- Carries a brake's friction disc on a motor shaft and passes 2.4 N m while the disc floats lengthwise.
- Datum: the hub's front end, against a shaft shoulder of 11.8 mm diameter; measure to the rear.
- Shaft seat: 10.02 mm, 12 mm long, with a retaining ring behind it. A 3 x 3 x 10 key stands 6.2 mm from the axis.
- Disc: internal spline ISO 14, 6 x 16 x 20. It lies from 4.5 to 8.5 mm.
- The disc comes on from the rear, unseen, inside the closed brake.
- Steel plates beside the disc have 23 mm bores.
- Dry, dusty, up to about 100 °C.
- One per motor, 6,000 motors a year.

Six outside splines, a keyway and a bore in a piece 12 mm long suit pressing and sintering: one press stroke forms them all, and only the bore is reamed, to 10 H7 for a light press on the shaft. Cutting the splines from bar would add a slow operation to 6,000 hubs.

The keyway lies under a tooth. That leaves 3.6 mm of metal above it; between teeth there would be 1.6 mm. The key's flank sees 2.4 N m / 5.6 mm = 430 N over 1 x 7 mm, about 60 MPa.

Since the disc has to be found blind, the rear ends of the teeth are coned over 1.5 mm. The cone starts 0.15 mm below the tips, so the punch has no feather edge. Full teeth reach 10.5 mm, 2 mm past the disc. A 0.3 mm chamfer at the front leads the bore onto its seat.

The model, in CadQuery:

```python
"""Brake hub."""

import math

import cadquery as cq

MOUTH = 0.3
SPLINES, SPLINE_ROOT, SPLINE_TIP, SPLINE_W = 6, 16, 20, 4  # ISO 14, 6 x 16 x 20
SPLINE_CORNER = 0.4
HUB_BORE = 10
HUB_LENGTH = 12
HUB_LEAD_IN = 1.5
KEYWAY_W = 3.02
KEYWAY_DEPTH = 1.4
KEYWAY_CORNER = 0.16


def section(*corners):
    """A round piece, from half of its section as (radius, z)."""
    return cq.Workplane("XZ").polyline(corners).close().revolve(360, (0, 0, 0), (0, 1, 0))


def keyway(bore):
    return (
        cq.Workplane("XY")
        .box(bore / 2 + KEYWAY_DEPTH, KEYWAY_W, HUB_LENGTH, centered=(False, True, False))
        .edges("|Z and >X")
        .fillet(KEYWAY_CORNER)
    )


def spline():
    tip, half = SPLINE_TIP / 2, SPLINE_W / 2
    shoulder = math.sqrt(tip**2 - half**2)
    tooth = (
        cq.Workplane("XY")
        .moveTo(0, -half)
        .lineTo(shoulder, -half)
        .threePointArc((tip, 0), (shoulder, half))
        .lineTo(0, half)
        .close()
        .extrude(HUB_LENGTH)
    )
    body = cq.Workplane("XY").circle(SPLINE_ROOT / 2).extrude(HUB_LENGTH)
    for i in range(SPLINES):
        body = body.union(tooth.rotate((0, 0, 0), (0, 0, 1), i * 360 / SPLINES))
    return body.edges("|Z").fillet(SPLINE_CORNER)


land, r = SPLINE_TIP / 2 - 0.15, HUB_BORE / 2  # the land spares the punch a feather edge
lead_in = section(
    (land - HUB_LEAD_IN, HUB_LENGTH),
    (land, HUB_LENGTH - HUB_LEAD_IN),
    (SPLINE_TIP, HUB_LENGTH - HUB_LEAD_IN),
    (SPLINE_TIP, HUB_LENGTH),
)
bore = section((0, 0), (r + MOUTH, 0), (r, MOUTH), (r, HUB_LENGTH), (0, HUB_LENGTH))

result = spline().cut(lead_in).cut(bore).cut(keyway(HUB_BORE))
```
